We need the sheet for the stator of a two-phase stepper motor. Fourteen sheets make a stack 7 mm long; thirteen are this part, so 650,000 a year. The last one only receives whatever locks the sheets together.

From the shaft axis: the rotor is 18 mm across with 50 teeth, 0.45 mm wide at their tips, and runs with 0.045 mm of air a side. The end caps grip the stack at 34.8 mm; its bore and outside are ground after stacking. There are eight coils, four to a phase, wound in place by a needle with wire 0.15 mm thick. Each takes 3.9 mm along its pole and 0.8 mm in height, on insulation 0.76 mm thick at the sides and ends. Two screws in 3.4 mm sleeves pass through the stack 27 mm apart, and four leads leave square to their line, all between coils. An assembler must see which way round the stack lies.

Thin electrical steel keeps eddy currents down, and 650,000 sheets a year call for a stamping die. At 0.5 mm, fourteen make the 7 mm.

Eight poles stand 22.5° off the screw line, which puts screws and leads in slots. Each neck is 3.4 mm wide and runs from 10 to 15.4 mm off the axis: 5.4 mm, enough for 3.9 mm of coil and insulation at both ends. The slots' backs are rounded to 8 mm. Their mouths are 1.05 mm wide for the needle.

Each pole has six teeth at 7.1°, slightly finer than the rotor's 7.2°, to lessen cogging. They taper to 0.45 mm, and the gaps are 0.5 mm at the root, no narrower than the sheet is thick, which spares the punches.

Four half-sheared pegs, 0.9 mm across and 0.25 mm high, lock each sheet to the next. They sit behind alternate poles, clear of the slots. A groove 0.4 mm deep in the rim marks the stack's position.

The part in build123d (millimetres):

```python
"""Stator lamination."""

from functools import cache
from math import atan2, cos, degrees, hypot, radians, sin, tan
from build123d import *

SHEET = 0.5
STACK_D = 34.8
MARK_D, MARK_DEPTH, MARK_ANGLE = 1.2, 0.4, 111  # groove that shows which way round the stack lies
POLES = 8
POLE_ANGLES = [112.5 + k * 360 / POLES for k in range(POLES)]  # screws and leads pass between poles
NECK, SHOE_BACK, YOKE_FLAT = 3.4, 10, 15.4
SLOT_CORNER_R, YOKE_CORNER_R = 0.5, 8
ROTOR_D, AIR_GAP = 18, 0.045
BORE_D = ROTOR_D + 2 * AIR_GAP
POLE_TEETH = 6
POLE_TOOTH_PITCH = 7.1
TOOTH, TOOTH_DEPTH, GAP_ROOT, GAP_R = 0.45, 0.4, 0.5, 0.15  # the teeth taper to their tips; no root or gap is narrower than the sheet is thick
PEG_HEIGHT = 0.25  # half-sheared pegs lock each sheet to the next
STATOR_PEG_D, STATOR_PEG_R, STATOR_PEGS = 0.9, 15.9, 4
LINER_PLAY = 0.1
LINER_WALL = 0.66
LINER = LINER_PLAY + LINER_WALL
PLATE_BORE = 18.8


def polar(r, angle):
    return r * cos(radians(angle)), r * sin(radians(angle))


def turned(x, y, angle):
    return polar(hypot(x, y), degrees(atan2(y, x)) + angle)


def slope(angle):
    return tan(radians(angle))


def rounded(corners):
    """A sketch from corners (x, y) or (x, y, radius)."""
    with BuildSketch(mode=Mode.PRIVATE) as sketch:
        with BuildLine():
            Polyline([c[:2] for c in corners], close=True)
        make_face()
        for x, y, radius in (c for c in corners if len(c) == 3):
            fillet(sketch.vertices().sort_by_distance((x, y, 0))[0], radius)
    return sketch.sketch


def tooth_gap(angle, pitch, tips, way):
    """The corners of the gap between two teeth whose tips lie at that radius; way is 1 in a bore, -1 on a rotor."""
    mouth, root, past = (radians(pitch) * tips - TOOTH) / 2, tips + way * TOOTH_DEPTH, tips - way * TOOTH_DEPTH
    flare = 2 * mouth - GAP_ROOT / 2  # the flanks run on as far past the tips as the gap is deep
    return [turned(past, -flare, angle), (*turned(root, -GAP_ROOT / 2, angle), GAP_R), (*turned(root, GAP_ROOT / 2, angle), GAP_R), turned(past, flare, angle)]


def pole_gaps(angle):
    return [tooth_gap(angle + (k + 1 - POLE_TEETH / 2) * POLE_TOOTH_PITCH, POLE_TOOTH_PITCH, BORE_D / 2, 1) for k in range(POLE_TEETH - 1)]


def slot_corners(inset=0):
    """The winding slot about +x, between two poles; inset moves its sides in."""
    half = 180 / POLES
    tip = (POLE_TEETH - 1) / 2 * POLE_TOOTH_PITCH + degrees(TOOTH / BORE_D)
    mouth = turned(*polar(BORE_D / 2, tip), -half)
    corner = [SLOT_CORNER_R - inset] if inset < SLOT_CORNER_R else []
    back, neck, flat = SHOE_BACK + inset, NECK / 2 + inset, YOKE_FLAT - inset
    side = [(PLATE_BORE / 2 - 2 * LINER, mouth[1]), (back / cos(radians(half)) + mouth[1] * slope(half), mouth[1]), (*turned(back, neck, -half), *corner), (*turned(flat, neck, -half), *corner)]
    return side + [(flat / cos(radians(half)), 0, YOKE_CORNER_R - inset)] + [(x, -y, *r) for x, y, *r in side[::-1]]


STATOR_PEG_PLACES = [polar(STATOR_PEG_R, a) for a in POLE_ANGLES[1::POLES // STATOR_PEGS]]
MARK_PLACE = polar(STACK_D / 2 + MARK_D / 2 - MARK_DEPTH, MARK_ANGLE)


@cache
def stator_outline():
    with BuildSketch(mode=Mode.PRIVATE) as outline:
        Circle(STACK_D / 2)
        Circle(BORE_D / 2, mode=Mode.SUBTRACT)
        with PolarLocations(0, POLES):
            add(rounded(slot_corners()), mode=Mode.SUBTRACT)
        with PolarLocations(0, POLES, POLE_ANGLES[0]):
            add([rounded(gap) for gap in pole_gaps(0)], mode=Mode.SUBTRACT)
        with Locations(MARK_PLACE):
            Circle(MARK_D / 2, mode=Mode.SUBTRACT)
    return outline.sketch


outline = stator_outline()
places = STATOR_PEG_PLACES
peg_d = STATOR_PEG_D
last = False

with BuildPart() as sheet:
    extrude(outline, amount=SHEET, dir=(0, 0, 1))
    with Locations(places):
        Hole(peg_d / 2, depth=SHEET if last else PEG_HEIGHT)
    if not last:
        with BuildSketch(Plane.XY.offset(SHEET)):
            with Locations(places):
                Circle(peg_d / 2)
        extrude(amount=PEG_HEIGHT)

result = sheet.part
```
